One nut holds the coil on our solenoid valve, and a fitter takes it off to change the coil. It also pushes home the O-ring that keeps oil splash out of the coil's outer end.

Measured outward from the coil's end face:

- The steel core tube is 23 mm in diameter to 0.2 mm short of the face, then narrows, and is at most 20 mm from 1.8 mm on.
- Its M20 × 1.5 thread runs from 4.8 to 13.8 mm.
- The O-ring, 23 × 2.5 mm, lies just below the face. Its seat in the coil opens to 28 mm at the mouth.
- The coil's end is 46.5 mm across, with a 2 mm round on the edge.

A hand plunger sits in the end of the tube, and the fitter must be able to reach it with a rod while the nut is on. Tightening torque is 5 N m. The coil is resin and runs hot. We'll build 3,000 valves a year, with one nut each.

The load is light. A torque of 5 N m on an M20 thread clamps with about 5/(0.2 × 0.02) = 1.25 kN. Over the 8 mm of full thread in mesh, that is 1,250/(π × 20 × 8) = 2.5 MPa of shear. A plastic thread can carry it, so I mould the nut in PA6 with 30% glass, which creeps less beside a hot coil than plain nylon. The thread comes finished from a core that unscrews.

A 34 mm flange, 3 mm thick, spans the 28 mm mouth and rests on the resin outside it. Its underside pushes the O-ring in. The recess round the tube is only 23.5 mm wide, so the ring stays supported, and 2 mm deep, which clears the tube's cone.

The nut is 15 mm long and open at the end. Its rim stands 1.2 mm past the tube, which shields the plunger from knocks but lets a rod in. Twelve ribs along the outside give grip for turning.

The model, in CadQuery:

```python
"""Coil nut."""

import cadquery as cq

TUBE_D = 23
NUT_THREAD = 20
NUT_D, NUT_L, NUT_FLANGE_D, NUT_FLANGE_T, NUT_RECESS, NUT_RIBS = 27, 15, 34, 3, 2, 12


def turned(*outline):
    """A solid of revolution about z, from (diameter, z) corners."""
    return (
        cq.Workplane("XZ")
        .polyline([(d / 2, z) for d, z in outline])
        .close()
        .revolve(360, (0, 0, 0), (0, 1, 0))
    )


nut = turned((NUT_THREAD, NUT_RECESS), (TUBE_D + 0.4, NUT_RECESS), (TUBE_D + 0.5, 0), (NUT_FLANGE_D, 0),
             (NUT_FLANGE_D, NUT_FLANGE_T), (NUT_D, NUT_FLANGE_T), (NUT_D - 0.5, NUT_L), (NUT_THREAD, NUT_L))

rib = cq.Solid.makeCone(1.5, 1.2, NUT_L - 1)
ribs = (
    cq.Workplane("XY")
    .polarArray(NUT_D / 2 - 0.3, 0, 360, NUT_RIBS)
    .eachpoint(lambda loc: rib.moved(loc))
)

result = nut.union(ribs)
```
